- Anchors a central clamp stud inside a steel pipe, near the pipe's upper end.
- Pipe: bore 82.5, its axis the datum. The stud stands on that axis.
- Stud: M12 hexagon bolt, pointing up, with its head (18 across flats) pulling against this part from below.
- Pull: 1.9 kN from clamping plus 1.0 kN from gas pressure. Take 3 kN.
- Gas must still be able to pass up the pipe beside it.
- It stays in the pipe for good, among oil mist at up to 80 C.
- We build 600 a year.

This is a short beam with a hole at its worst place. I cut it from 10 mm S235 by laser, 50 wide, with a 13 mm hole for the M12 stud.

Treated as simply supported, it bends by 3,000 x 82 / 4 = 61,500 Nmm. The section left beside the hole is 37 x 10² / 6 = 617 mm3, so the stress is 100 MPa, under half of S235's yield.

The ends are arcs of an 82.1 circle. They drop into the 82.5 bore with 0.2 to spare at each end, centre the stud, and give each end weld a long line against the wall. A full disc would block the pipe. The straight sides leave two openings of about 745 mm2 each.

The part in FreeCAD (millimetres):

```python
"""Bridge."""

import FreeCAD as App
import Part
from FreeCAD import Vector

HEAVY_T, WELD_PLAY = 10, 0.4
PIPE_D, PIPE_WALL = 88.9, 3.2
PIPE_BORE = PIPE_D - 2 * PIPE_WALL
BRIDGE_D = PIPE_BORE - WELD_PLAY
BRIDGE_W = 50
STUD_HOLE = 13

disc = Part.makeCylinder(BRIDGE_D / 2, HEAVY_T)
strip = Part.makeBox(2 * BRIDGE_D, BRIDGE_W, HEAVY_T, Vector(-BRIDGE_D, -BRIDGE_W / 2, 0))
hole = Part.makeCylinder(STUD_HOLE / 2, HEAVY_T)

result = disc.common(strip).cut(hole).removeSplitter()
Part.show(result)
```
